The hub motor of our delivery robot turns round a fixed axle, which is yours. Zero is the middle of the tyre's tread, outboard positive.

- Bearings 6003 (17 bore, 10 wide) at −27 to −17 and at 19 to 29.
- Stator carrier, bore 22, from −4 to 14, with a 6 mm key. It must not shift either way.
- Suspension clamp from −82 to −57, which grips two flats 14 mm apart.
- Three motor leads and two sensor leads, each 2.4 mm, start beside the stator near −10 and must leave at the inboard end.

The wheel load is 225 N, doubled over sills; motor torque peaks at 12 N m. Allow the bearings a little end float. Floors get mopped. Quantity: 400 a year.

Five leads must pass inside a 17 mm bearing seat, so the axle is hollow: a 9 mm bore from the inboard end to −5, met by a 9 mm side hole at −10. Outboard of that it stays solid.

The weakest loaded section is at the clamp, where flats and bore meet. Over a sill, 450 N × 57 mm = 25.7 N m gives about 68 MPa there, which suits plain C45 without heat treatment.

It is turned from both ends, largest in the middle. A 26 mm collar from −15.5 to −4 stops the stator on one side, and a circlip in a groove at 14 holds it on the other. The 22 mm seat between them has a closed keyway 3.5 deep for the torque.

The shoulder for the inboard bearing lies at −16.8, which gives 0.2 mm of end float. Flats, keyway and side hole are milled afterwards.

Mop water would rust bare C45 and run through an open bore into the motor. So the finished axle is blackened and oiled, which leaves its fits as they are. Once the leads are through, the bore is wiped free of oil at the inboard end and potted round them there. After that the stator comes off only if the potting is dug out.

CAD program (CadQuery, mm):

```python
"""Axle, blackened and oiled. Its bore is potted round the leads at the inboard end."""

import cadquery as cq

CUP_FLOOR = 19
AXLE_D = 17
BEARING_W = 10
COVER_SHOULDER = -17
END_FLOAT = 0.2
AXLE_SHOULDER = COVER_SHOULDER + END_FLOAT
CIRCLIP_GROOVE = 21
CIRCLIP_SLOT = 1.3
AXLE_END, AXLE_FLAT, AXLE_AF, AXLE_BORE = -82, -57, 14, 9
STATOR_SEAT, COLLAR_D, COLLAR = 22, 26, (-15.5, -4)
KEY = (6, 14)
KEY_Z = 6
KEYWAY_DEPTH = 3.5
LEAD_HOLE = 9
LEAD_Z = -10
KEYWAY_W = KEY[0] - 0.02  # P9
STACK = (-8, 14)


def turned(profile):
    """Revolves a closed (r, z) outline about z."""
    return cq.Workplane("XZ").polyline(profile).close().revolve(360, (0, 0), (0, 1))


AXLE_TIP = CUP_FLOOR + BEARING_W
BORE_END = LEAD_Z + LEAD_HOLE / 2 + 0.5

r, seat = AXLE_D / 2, STATOR_SEAT / 2
axle = turned([(AXLE_BORE / 2, AXLE_END), (r - 0.5, AXLE_END), (r, AXLE_END + 0.5), (r, AXLE_SHOULDER), (seat, AXLE_SHOULDER), (seat, COLLAR[0]),
               (COLLAR_D / 2, COLLAR[0]), (COLLAR_D / 2, COLLAR[1]), (seat, COLLAR[1]), (seat, CUP_FLOOR - 0.5), (seat - 0.5, CUP_FLOOR), (r, CUP_FLOOR),
               (r, AXLE_TIP - 0.5), (r - 0.5, AXLE_TIP), (0, AXLE_TIP), (0, BORE_END), (AXLE_BORE / 2, BORE_END)])

# groove for a DIN 471 circlip
groove = cq.Workplane("XY").workplane(offset=STACK[1]).circle(seat).circle(CIRCLIP_GROOVE / 2).extrude(CIRCLIP_SLOT)

flat_x = (AXLE_AF + AXLE_D) / 2
flats = (
    cq.Workplane("XY")
    .workplane(offset=AXLE_END)
    .pushPoints([(-flat_x, 0), (flat_x, 0)])
    .rect(AXLE_D, AXLE_D)
    .extrude(AXLE_FLAT - AXLE_END)
)

# for a DIN 6885 A key
keyway = (
    cq.Workplane("YZ")
    .workplane(offset=seat - KEYWAY_DEPTH)
    .center(0, KEY_Z)
    .slot2D(KEY[1] - KEY[0] + KEYWAY_W, KEYWAY_W, 90)
    .extrude(KEY[0])
)

# the leads come out here
lead_hole = cq.Workplane("YZ", origin=(0, 0, LEAD_Z)).circle(LEAD_HOLE / 2).extrude(-COLLAR_D)

result = axle.cut(groove).cut(flats).cut(keyway).cut(lead_hole)
```
